It closes the top of a resin-filled contactor and parts its two live terminals. Datum: the housing's rim and axis, z upward.

- The rim is 52.0 mm across outside, straight for 3 mm down, then slightly wider. The cap must hold there and stop liquid resin.
- Resin is poured after the cap is on, and must fill the space below it and bond it.
- Terminal collars, 15.9 mm across, stand at x = ±13.34 mm, with tops at z = 4 mm. At least 15 mm of surface path must lie between them.
- A soft copper gas tube at y = 19.8 mm, pinched 3.3 mm wide, ends at z = 5.5 mm and must be guarded.
- Two 2.35 mm leads come up at x = ±2.3, y = -20 mm. They bend over the front edge and are pressed against the cap's outside at z = -9.3 mm.
- Insulating and self-extinguishing; 200,000 a year.

I mould it in flame-retardant PA6-GF30, and everything draws up or down, so the tool needs no slide.

A band reaches 10.5 mm below the rim, which gives the leads a smooth face to be pressed on. Its top 3 mm are 0.09 mm tight on the housing and dam the resin; the grip fades out over the next 1.4 mm, and below that it has play.

The deck is 1.5 mm thick and mostly open: one window in front, which also passes the leads, and two behind. What remains is a ring round each collar and the spokes that carry them. Resin rises through the windows and locks the deck in.

Between the collars stands a barrier 20 mm long and 10.5 mm high. The shortest surface path runs round its end, over the rounded corners: 2 x 8.5 + 0.6 = 17.6 mm. Over the top it is about 31 mm.

A hollow cone, also 10.5 mm high, covers the tube and leaves 5.5 mm above its end. Two small lugs stand on the band's sides.

CAD program (CadQuery, mm):

```python
"""Top cap. Its origin lies under the deck, where it sits on the housing's rim."""

from math import radians, tan
import cadquery as cq

DRAFT = 0.6
FIT = 0.1
PLAY = 0.2
BLEND = 0.5  # moulded corners
BODY_R, HOUSING_H = 26.5, 51.5
TOP, DECK_T, BAND_H, BAND_R, BAND_DRAFT = 53, 1.5, 12, 29, 1.5
SPOKE_W, RING_R, WINDOW_R, WINDOW_CORNER = 9.2, 10.1, 26.6, 1.3
CAP_GRIP, CAP_SEAT = 0.09, 3  # the band is tight on the housing's rim, and dams the top potting
BARRIER_L, BARRIER_T, BARRIER_H, FOOT_W, FOOT_FRONT = 20, 1.6, 10.5, 2.9, 11
CONE_Y, CONE_R, CONE_TOP_R, CONE_H = 19.8, 3.7, 3, 10.5
CONE_WALL, COLLAR_PLAY = 1, 0.4
LUG_R, LUG_W, LUG_H, LUG_DROP = 30, 4, 4.2, 0.9
STUD_PITCH = 26.67
COLLAR_D = 15.9
BAND_Z, RIM_Z = TOP - BAND_H, HOUSING_H - CAP_SEAT
SIDES = (-1, 1)
STUDS = [(side * STUD_PITCH / 2, 0) for side in SIDES]


def lean(height, angle=DRAFT):
    return height * tan(radians(angle))


def body_r(z):
    return BODY_R - lean(z)


def band_r(z):
    return BAND_R - lean(HOUSING_H - z, BAND_DRAFT)


def windows():
    """The cap's openings, through which the potting is poured."""
    spoke = cq.Workplane("XY").rect(2 * BAND_R, SPOKE_W).extrude(DECK_T)
    rings = cq.Workplane("XY").pushPoints(STUDS).circle(RING_R).extrude(DECK_T)
    foot = (
        cq.Workplane("XY")
        .center(0, BAND_R - FOOT_FRONT)
        .slot2D(2 * BAND_R, FOOT_W, 90)  # behind the cone
        .extrude(DECK_T)
    )
    return (
        cq.Workplane("XY")
        .circle(WINDOW_R)
        .extrude(DECK_T)
        .cut(spoke)
        .cut(rings)
        .cut(foot)
        .edges("|Z")
        .filter(lambda e: abs(abs(e.Center().y) - SPOKE_W / 2) < FIT)
        .fillet(WINDOW_CORNER)
        .cut(cq.Workplane("XY").center(0, CONE_Y).circle(CONE_R).extrude(DECK_T))
    )


def cone_room():
    """The hollow that guards the fill tube."""
    room = cq.Solid.makeCone(
        CONE_R - CONE_WALL + FIT,
        CONE_TOP_R - CONE_WALL,
        DECK_T + CONE_H - CONE_WALL,
        pnt=cq.Vector(0, CONE_Y, 0),
    )
    return cq.Workplane(obj=room).edges(">Z").fillet(BLEND)


hem, lug_top, seat = DECK_T - BAND_H, DECK_T - LUG_DROP, body_r(RIM_Z) - CAP_GRIP / 2

cap = (
    cq.Workplane("XZ")
    .polyline([
        (body_r(BAND_Z) + PLAY, hem), (band_r(BAND_Z), hem), (BAND_R, 0), (BAND_R, DECK_T),
        (0, DECK_T), (0, 0), (seat, 0), (seat, -CAP_SEAT),
    ])
    .close()
    .revolve(360, (0, 0, 0), (0, 1, 0))
    .faces("<Z")
    .edges(cq.selectors.RadiusNthSelector(-1))
    .fillet(BLEND)
    .cut(windows())
    .cut(cq.Workplane("XY").pushPoints(STUDS).circle(COLLAR_D / 2 + COLLAR_PLAY).extrude(DECK_T))
)

lug_root = band_r(BAND_Z) - 0.5
lugs = [(side * (LUG_R + lug_root) / 2, 0) for side in SIDES]
lug_tops = cq.Workplane("XY").pushPoints(lugs).rect(LUG_R - lug_root, LUG_W).extrude(lug_top)
lug_drops = (
    cq.Workplane("XY")
    .pushPoints(lugs)
    .rect(LUG_R - lug_root, LUG_W)
    .extrude(lug_top - LUG_H, taper=1)
)

barrier = (
    cq.Workplane("XY", origin=(0, 0, DECK_T))
    .placeSketch(cq.Sketch().rect(BARRIER_T, BARRIER_L).vertices().fillet(BLEND))
    .extrude(BARRIER_H, taper=1)
)

cone = (
    cq.Workplane(obj=cq.Solid.makeCone(CONE_R, CONE_TOP_R, CONE_H, pnt=cq.Vector(0, CONE_Y, DECK_T)))
    .edges(">Z")
    .fillet(BLEND)
)

result = cap.union(lug_tops).union(lug_drops).union(barrier).union(cone).cut(cone_room())
```
